- Once a turn, breaks a sensor's light beam to give a rotary axis its zero.
- Sits on a brass neck 7 mm across, which has two flats 6.4 mm apart, cut 0.7 mm down from its end.
- A fitting's gasket, 7.6 across, is screwed down on the neck's end; the vane must stay below that face.
- Sensor, measured from the axis: prongs begin at 6 mm, beam at 7.5, slot floor at 10.8. The slot's lower side is 2.5 mm below the neck's end.
- Turns at up to 600 rpm, carrying nothing.
- Needed: 1,000 a year, for clean indoor use.

With 0.7 mm between the flats' floor and the gasket, 0.5 mm sheet fits and leaves 0.2 clear. Stainless 304 stays flat at that thickness and needs no plating. Every feature lies in the outline, so it is laser-cut and tumbled.

The hole copies the neck, with 0.06 mm of play: 7.06 across, with flats 6.46 apart. The flats set the angle, and bonding takes up the play. The part does fit two ways round, half a turn apart, so assembly has to watch the tab.

A ring 8.6 mm across surrounds the neck and clears the prongs by 1.7 mm. From it a single tab, 2 mm wide, reaches 9.5 mm from the axis. That is 2 mm beyond the beam and 1.3 short of the slot's floor. At the beam's radius the tab spans about 15° of turn; the host takes one edge as zero.

The model, in FreeCAD:

```python
"""Index vane."""

import FreeCAD as App
import Part
from FreeCAD import Vector

COUPLING_NECK = 7
VANE_T, VANE_D, VANE_TAB = 0.5, 8.6, (2, 9.5)
VANE_FLATS, VANE_PLAY = 6.4, 0.06  # two flats on the neck clock the vane, which is bonded there

hole = Part.makeCylinder((COUPLING_NECK + VANE_PLAY) / 2, VANE_T)
hole = hole.common(
    Part.makeBox(VANE_D, VANE_FLATS + VANE_PLAY, VANE_T, Vector(-VANE_D / 2, -(VANE_FLATS + VANE_PLAY) / 2, 0))
)

vane = Part.makeCylinder(VANE_D / 2, VANE_T)
vane = vane.fuse(Part.makeBox(*VANE_TAB, VANE_T, Vector(-VANE_TAB[0] / 2, 0, 0)))
vane = vane.cut(hole).removeSplitter()

result = vane
Part.show(result)
```
